A belt drive runs in a tray with a floor, a back wall and two end walls, and this part closes the open top and outer side. Take the tray's lower back corner as datum, with x outward, y along and z up. The tray is 93 mm deep, 433 mm long and 211 mm high. It holds captive M6 nuts in its top at x 17, y 45 and 388, and in its outer lip at z 13, y 30 and 403. A turning shaft ends at x 88.5, y 370, z 133.5. Directly behind the back wall an engine face rises to z 189.5. The cover must come off with one spanner, stand rain and road vibration, and keep hands out; 1,000 are needed a year.

Two panels close the two open sides, so the cover is an angle bent from 2 mm aluminium 5052-H32. It is light to lift off and needs no paint in the rain. The tray's own end walls close the ends.

The side panel's inner face lies against the tray's lip at x 93, which leaves 4.5 mm to the end of the shaft. Along the back, the top panel turns down in a 20 mm lip that stiffens its free edge and covers the seam. The lip hangs 2 mm behind the back wall and stops 3.5 mm above the engine face. It is 14 mm short at each end.

Four 7 mm holes give the M6 screws room for bending tolerance. The blank is laser cut and the lip is bent first. The lower corners are rounded to 6 mm for the hands that lift it.

The model, in OpenSCAD:

```openscad
// Guard cover, in the skid's coordinates: the tray's lower back corner lies at (101, -199, 71).

$fn = 96;

DECK_Z = 71;
GUARD_T = 2;
GUARD_X0 = 101;
GUARD_X1 = 196;
GUARD_Y0 = -199;
GUARD_Y1 = 234;
GUARD_TOP = 284;
GUARD_LIP = 20;
TOP_SCREWS = [[118, GUARD_Y0 + 45], [118, GUARD_Y1 - 45]];
SIDE_SCREWS = [for (y = [GUARD_Y0 + 30, GUARD_Y1 - 30]) [y, DECK_Z + 13]];

t = GUARD_T;
bend_z = GUARD_TOP - 2 * t;  // the bends have inside radii of one thickness
corner_r = 6;
screw_d = 7;
eps = 0.01;

// Sheet from its free edge at x0 to a bend, then down to z0 with its outer face at x1
module bent_sheet(x0, x1, z0, y0, y1) {
    side = sign(x1 - x0);
    bend_x = x1 - side * 2 * t;
    steps = $fn / 4;

    intersection() {
        translate([0, y1 + eps, 0])
            rotate([90, 0, 0])
                linear_extrude(y1 - y0 + 2 * eps)
                    polygon(concat(
                        [[x0, GUARD_TOP]],
                        [for (i = [0 : steps]) let (a = 90 - 90 * i / steps)
                            [bend_x + side * 2 * t * cos(a), bend_z + 2 * t * sin(a)]],
                        [[x1, z0 - eps], [x1 - side * t, z0 - eps]],
                        [for (i = [0 : steps]) let (a = 90 * i / steps)
                            [bend_x + side * t * cos(a), bend_z + t * sin(a)]],
                        [[x0, GUARD_TOP - t]]
                    ));

        // Outline seen along x, with rounded lower corners
        translate([min(x0, x1) - eps, 0, 0])
            rotate([90, 0, 90])
                linear_extrude(abs(x1 - x0) + 2 * eps)
                    hull() {
                        for (y = [y0 + corner_r, y1 - corner_r])
                            translate([y, z0 + corner_r])
                                circle(r = corner_r);
                        translate([y0, z0 + corner_r])
                            square([y1 - y0, GUARD_TOP + eps - z0 - corner_r]);
                    }
    }
}

// Top and side
module cover() {
    bent_sheet(GUARD_X0 + 2 * t, GUARD_X1, DECK_Z, GUARD_Y0, GUARD_Y1);
}

// Lip
module lip() {
    bent_sheet(GUARD_X0 + 3 * t, GUARD_X0 - 2 * t, GUARD_TOP - GUARD_LIP,
               GUARD_Y0 + 14, GUARD_Y1 - 14);
}

// Screw holes
module top_holes() {
    for (p = TOP_SCREWS)
        translate([p[0], p[1], GUARD_TOP - t - eps])
            cylinder(d = screw_d, h = t + 2 * eps);
}

module side_holes() {
    for (p = SIDE_SCREWS)
        translate([GUARD_X1 - t - eps, p[0], p[1]])
            rotate([0, 90, 0])
                cylinder(d = screw_d, h = t + 2 * eps);
}

difference() {
    union() {
        cover();
        lip();
    }
    top_holes();
    side_holes();
}
```
